Design the robot's lower skin, from seam to skirt. Datum: floor, midway between the axles; +x is the rear, +y the right side.

- Wheels: axles at x = ±350, tyres 460 × 100 mm, centred 390 mm each side, moving 30 mm up and down; the front ones steer 32°.
- Fixing: eight M6 screws at x = ±96 and ±596, y = ±416, in steel sleeves 10 mm across. The upper shell meets it at 596 mm height, where it is 1500 × 890 mm, with ends that bulge 12 mm and corners of 72 mm radius; rubber rings push up from below.
- Inside: brackets reach y = ±436, bumper bars x = ±717, and a backing stub y = ±446 at x = 0, 208 mm up.
- Tail, 503 mm up: an aerial (6.5 mm hole, y = −5) and a button (28 mm, y = 75).

Keep within 1650 × 1000 mm, and 140 mm off the floor. It sees knocks, salt and −20 to +40 °C; the steel frame hardly moves. 100 a year, a small tooling budget, no laminating.

One seamless tub of this size at 100 a year points to rotomoulding: the mould is cheap, and 5 mm polyethylene takes knocks and salt without paint. It is moulded as a closed box. A router then removes the floor, opens the top and cuts the arches.

The arches have a 276 mm radius. At full upward travel the tyre's crown stays 13 mm clear of the edge. Raised lips, a sill between them and a bumper panel at each end give the large walls shape and stiffness. The sill stands out 7.5 mm, which makes room for the backing stub with 1.5 mm to spare at 20 °C. At −20 °C the sill has shrunk inward by 2.8 mm and rests on the stub; the tall, free wall above it bends by the missing 1.3 mm without harm.

At the seam a 45 mm flange turns inward and carries the eight screws. Over 40 K the plastic moves 4.6 mm against steel at the corners, so the holes are 21 × 11 mm slots that point to the middle and let the sleeves travel 5.5 mm each way. The skirt ends 160 mm above the floor.

The part in build123d (millimetres):

```python
"""Lower body."""

import math
from build123d import *

ENDS = SIDES = (-1, 1)  # front, rear; left, right
HALF_LENGTH = 750
HALF_WIDTH = 445
SEAM_Z = 596
SKIRT_Z = 160
SHELL_WALL = 5
CROWN, EDGE_R = 12, 72  # bulge of the ends across the width; radius of the upright corners
SEAM_R = 8  # the powder needs round edges at the seam
WAIST, TUCK_R = 12, 7000  # upright band each side of the seam; the ends of the lower body curve in toward the skirt
ARCH_X, ARCH_Z, ARCH_R = 358, 228, 276
LIP_Z, LIP_R, LIP_H, LIP_SLOPE, LIP_BLEND = 248, 293, 7.5, 28, 30
SILL_Z, FOOT_BLEND = 246, 20  # top of the sill; where lips, sill and bumpers run into the walls
BUMPER_TOP, BUMPER_HALF, BUMPER_LEAN, BUMPER_R, BUMPER_SLOPE, BUMPER_BLEND = 422, 345, 15, 70, 30, 60
BUMPER_RAKE, BUMPER_X = 4, {1: 742, -1: 741}  # the crest leans out from the skirt
SHELL_FLANGE, FLANGE_R, TRIM = 45, 4, 16  # inner flanges at the seam; waste that is cut off a moulding
AERIAL_Y, AERIAL_HOLE, BUTTON_Y, BUTTON_HOLE, SWITCH_Z = -5, 6.5, 75, 28, 503
BODY_BOLT_X, BODY_BOLT_Y = (-596, -96, 96, 596), 416  # a driver passes beside the tyres
SLEEVE_SLOT = (21, 11)


def crown_radius():
    """Radius of the arc across each end that bulges by CROWN between the two rounded corners."""
    return ((HALF_WIDTH - EDGE_R) ** 2 + CROWN ** 2) / (2 * CROWN) + EDGE_R


def plan_outline(half_length, inset=0):
    """The body seen from above: flat sides, crowned ends, round corners."""
    with BuildSketch() as plan:
        Rectangle(2 * half_length + 10, 2 * (HALF_WIDTH - inset))
        for end in ENDS:
            with Locations((end * (half_length - crown_radius()), 0)):
                Circle(crown_radius() - inset, mode=Mode.INTERSECT)
        fillet([v for v in plan.vertices() if abs(v.Y) > 1], EDGE_R - inset)
    return plan.sketch


def bumper_plane(end):
    rake = math.radians(BUMPER_RAKE if end > 0 else BUMPER_RAKE * 0.7)
    return Plane((end * BUMPER_X[end], 0, SKIRT_Z), x_dir=(0, end, 0), z_dir=(end * math.cos(rake), 0, -math.sin(rake)))


def bumper_form(end, inset):
    """The raised panel on one end: a round-shouldered trapezium with sloping, blended flanks."""
    slope, lean, deep = math.radians(BUMPER_SLOPE), math.tan(math.radians(BUMPER_LEAN)), 32
    shrink, high, low = inset * math.tan(slope / 2), BUMPER_TOP - SKIRT_Z, -90
    with BuildSketch() as crest:
        Polygon((-BUMPER_HALF + low * lean, low), (BUMPER_HALF - low * lean, low), (BUMPER_HALF - high * lean, high), (high * lean - BUMPER_HALF, high), align=None)
        fillet(crest.vertices().group_by(Axis.Y)[-1], BUMPER_R)
        offset(amount=(deep - inset) / math.tan(slope) - shrink, kind=Kind.INTERSECTION)
    with BuildPart() as bumper:
        with BuildSketch(Plane.XY.offset(-deep)):
            add(crest.sketch)
        extrude(amount=deep - inset, taper=90 - BUMPER_SLOPE)
        fillet([e for e in bumper.faces().sort_by(Axis.Z)[-1].edges() if e.center().Y > 0], BUMPER_BLEND - inset)
    return bumper_plane(end) * bumper.part


def lips_form(inset):
    """Both arch lips of one side and the sill between them, standing on z = 0 with y upward."""
    slope, deep, foot = math.radians(LIP_SLOPE), 12, SKIRT_Z - 60
    shrink = inset * math.tan(slope / 2)

    def flank(start, edge):
        with BuildSketch(mode=Mode.PRIVATE) as section:
            Polygon((start, LIP_H - inset), (start, -deep), (edge - shrink + (deep + LIP_H - inset) / math.tan(slope), -deep), (edge - shrink, LIP_H - inset), align=None)
            fillet(section.vertices().group_by(Axis.Y)[-1].sort_by(Axis.X)[-1], LIP_BLEND - inset)
        return section.sketch

    lip, sill = flank(0, LIP_R), flank(foot, SILL_Z)
    with BuildPart() as lips:
        for end in ENDS:
            with BuildSketch(Plane.XZ.offset(-LIP_Z).shift_origin((end * ARCH_X, LIP_Z, 0))):
                add(lip)
            revolve(axis=Axis((end * ARCH_X, LIP_Z, 0), (0, 0, 1)), revolution_arc=180)
            with BuildSketch(Plane.XZ.offset(-LIP_Z).shift_origin((end * ARCH_X, LIP_Z, 0))):
                add(lip)
                mirror(about=Plane.YZ)
            extrude(amount=LIP_Z - foot)
        with BuildSketch(Plane.YZ):
            add(sill)
        extrude(amount=ARCH_X, both=True)
    return lips.part


def lower_form(inset=0):
    """The closed lower body as it leaves the mould, or with an inset its room."""
    floor, waist = SKIRT_Z - TRIM + inset, SEAM_Z - WAIST
    plan, lips = plan_outline(HALF_LENGTH, inset), lips_form(inset)
    raised = [Plane((0, side * HALF_WIDTH, 0), x_dir=(-side, 0, 0), z_dir=(0, side, 0)) * lips for side in SIDES] + [bumper_form(end, inset) for end in ENDS]
    with BuildPart() as form:
        with BuildSketch(Plane.XY.offset(waist)):
            add(plan)
        extrude(amount=WAIST - inset)
        fillet(form.faces().sort_by(Axis.Z)[-1].edges(), FLANGE_R if inset else SEAM_R)
        for end in ENDS:
            with BuildSketch(Plane.XY.offset(waist)):
                add(plan)
                with Locations((end * HALF_LENGTH, 0)):
                    Rectangle(HALF_LENGTH, 3 * HALF_WIDTH, mode=Mode.INTERSECT)
            revolve(axis=Axis((end * (HALF_LENGTH - TUCK_R), 0, waist), (0, end, 0)), revolution_arc=math.degrees(waist / TUCK_R))
        with Locations((0, 0, waist / 2)):
            Box(1.5 * HALF_LENGTH, 2 * (HALF_WIDTH - inset), waist)
        plain = form.part
        add(raised)
        split(bisect_by=Plane.XY.offset(floor))
        fillet([e for e in new_edges(plain, *raised, combined=form.part) if e.center().Z > SKIRT_Z], FOOT_BLEND + inset)
    return form.part


def flange_outline():
    return plan_outline(HALF_LENGTH, SHELL_FLANGE)


def sleeve_slots(*sides):
    with BuildSketch() as slots:
        for x, y in [(x, side * BODY_BOLT_Y) for side in sides for x in BODY_BOLT_X]:
            with Locations((x, y)):
                SlotOverall(*SLEEVE_SLOT, rotation=math.degrees(math.atan2(y, x)))
    return slots.sketch


def tail_wall(y, z):
    """The plane that touches the rear wall at that place, its z pointing out."""
    across, down = math.asin(y / crown_radius()), math.asin(max(SEAM_Z - WAIST - z, 0) / TUCK_R)
    x = HALF_LENGTH - crown_radius() * (1 - math.cos(across)) - TUCK_R * (1 - math.cos(down))
    return Plane((x, y, z), x_dir=(-math.sin(across), math.cos(across), 0), z_dir=(math.cos(across) * math.cos(down), math.sin(across) * math.cos(down), -math.sin(down)))


outside, room, flange, slots = lower_form(), lower_form(SHELL_WALL), flange_outline(), sleeve_slots(*SIDES)
with BuildPart() as body:
    add(outside)
    add(room, mode=Mode.SUBTRACT)
    split(bisect_by=Plane.XY.offset(SKIRT_Z))
    with BuildSketch(Plane.XY.offset(SEAM_Z)):
        add(flange)
        add(slots)
    extrude(amount=2 * SHELL_WALL, both=True, mode=Mode.SUBTRACT)
    with BuildSketch(Plane.XZ), Locations([(end * ARCH_X, ARCH_Z) for end in ENDS]):
        Circle(ARCH_R)
        Rectangle(2 * ARCH_R, ARCH_Z, align=(Align.CENTER, Align.MAX))
    extrude(amount=HALF_WIDTH + 2 * LIP_H, both=True, mode=Mode.SUBTRACT)
    for y, d in ((AERIAL_Y, AERIAL_HOLE), (BUTTON_Y, BUTTON_HOLE)):
        with Locations(tail_wall(y, SWITCH_Z)):
            Hole(d / 2, 2 * SHELL_WALL)

result = body.part
```
